A floor robot needs ballast in its nose, in two equal stacks beside the front caster. The stacks are built up from one repeated piece, six to a stack.

Requirements:
- At least 80 g in each stack.
- Stack height at most 20 mm, on a flat plastic floor.
- Two thread-forming screws, 2.9 x 25 mm, stand 13 mm apart across the stack's middle and go through all six pieces. The screw heads are 5.5 mm across.
- Floor space for a stack is 28 x 28 mm, between the caster's well and the battery's wall.
- Wires run close by, and mop water may reach the stack.
- The pieces must go on either way up and either way round.
- 3.6 million pieces a year, at the lowest cost per gram.

Cheap grams in a small space mean steel, and 3.6 million pieces a year mean a press. An 18 mm block couldn't be blanked; 3 mm sheet can, so each stack is six plates of plain mild steel.

Each is 26 x 26 mm, which leaves about 1 mm all round. Less corners and holes, that is 649 mm² × 3 mm × 7.85 g/cm³ = 15.3 g, so a stack weighs 92 g.

The holes are 3.5 mm. That is more than the sheet's thickness, which spares the punches, and it lets a 2.9 mm screw pass six plates that don't line up perfectly. From hole to edge there are at least 4.7 mm. The pattern is symmetrical, so a plate can't be put on wrongly.

Corners have a 3 mm radius, and the plates are tumbled so that no burr cuts a wire or holds the stack apart. Zinc plating keeps off rust. Holes and outline are cut in one stroke.

CAD program (build123d, mm):

```python
"""Weight plate."""

from functools import cache
from math import acos, sin, tan
from build123d import *

def both(*points):
    """The points and their mirror images across the plate's middle, x = 0."""
    return [(side * p[0], *p[1:]) for side in (1, -1) for p in points]


DRAFT = 0.6
WEIGHT_SIZE = (26, 26, 3)
WEIGHT_HOLES = both((6.5, 0))


def disc(r, at=(0, 0)):
    return Face(Wire.make_circle(r)).moved(Pos(at[0], at[1]))


def discs(r, points):
    return [disc(r, p) for p in points]


def outline(*arcs):
    """A face bounded by points and three-point arcs, joined by straight lines."""
    edges = []
    for this, following in zip(arcs, [*arcs[1:], arcs[0]]):
        if len(this) == 3:
            edges.append(Edge.make_three_point_arc(*this))
        if (Vector(this[-1]) - Vector(following[0])).length > 1e-5:
            edges.append(Edge.make_line(this[-1], following[0]))
    face = Face(Wire(edges))
    return face if face.normal_at().Z > 0 else -face


def polygon(*corners):
    """Corners (x, y), or (x, y, radius) where they are rounded."""
    arcs = []
    for before, corner, after in zip([corners[-1], *corners], corners, [*corners[1:], corners[0]]):
        at = Vector(corner[:2])
        if len(corner) < 3 or not corner[2]:
            arcs.append([at])
            continue
        a, b = (Vector(before[:2]) - at).normalized(), (Vector(after[:2]) - at).normalized()
        half, r = acos(a.dot(b)) / 2, corner[2]
        arcs.append([at + a * (r / tan(half)), at + (a + b).normalized() * (r / sin(half) - r), at + b * (r / tan(half))])
    return outline(*arcs)


def rect(x0, y0, x1, y1, r=0, grow=0):
    r = r and max(r + grow, 0.4)
    return polygon((x0 - grow, y0 - grow, r), (x1 + grow, y0 - grow, r), (x1 + grow, y1 + grow, r), (x0 - grow, y1 + grow, r))


def block(w, h, at=(0, 0), r=0, heading=0):
    return rect(-w / 2, -h / 2, w / 2, h / 2, r).moved(Pos(at[0], at[1]) * Rot(0, 0, heading))


def prisms(sketches, start, end, slope=DRAFT, plane=Plane.XY, radius=0):
    """Sketches extruded from start to end, narrowing by the draft as they go. radius rounds the edges at the end."""
    way, solids = Vector(0, 0, 1 if end > start else -1), []
    for face in [f for s in (sketches if isinstance(sketches, list) else [sketches]) for f in s.faces()]:
        solid = extrude(face.moved(Pos(0, 0, start)), abs(end - start), dir=way, mode=Mode.PRIVATE).solid()
        if slope:
            solid = solid.draft([f for f in solid.faces() if abs(f.normal_at().Z) < 0.5], Plane((0, 0, start), z_dir=way), slope)
        if radius:
            solid = solid.fillet(radius, solid.edges().filter_by_position(Axis.Z, end - 0.01, end + 0.01))
        solids.append(solid.moved(plane.location))
    return solids


def pad(sketches, start, end, slope=DRAFT, plane=Plane.XY, radius=0):
    add(prisms(sketches, start, end, slope, plane, radius))


def pocket(sketches, mouth, floor, slope=DRAFT, plane=Plane.XY, radius=0):
    add(prisms(sketches, mouth, floor, slope, plane, radius), mode=Mode.SUBTRACT)


@cache
def make_weight_plate():
    with BuildPart() as part:
        pad(block(*WEIGHT_SIZE[:2], r=3), 0, WEIGHT_SIZE[2], 0)
        pocket(discs(1.75, WEIGHT_HOLES), 0, WEIGHT_SIZE[2], 0)
    return part.part


result = make_weight_plate()
```
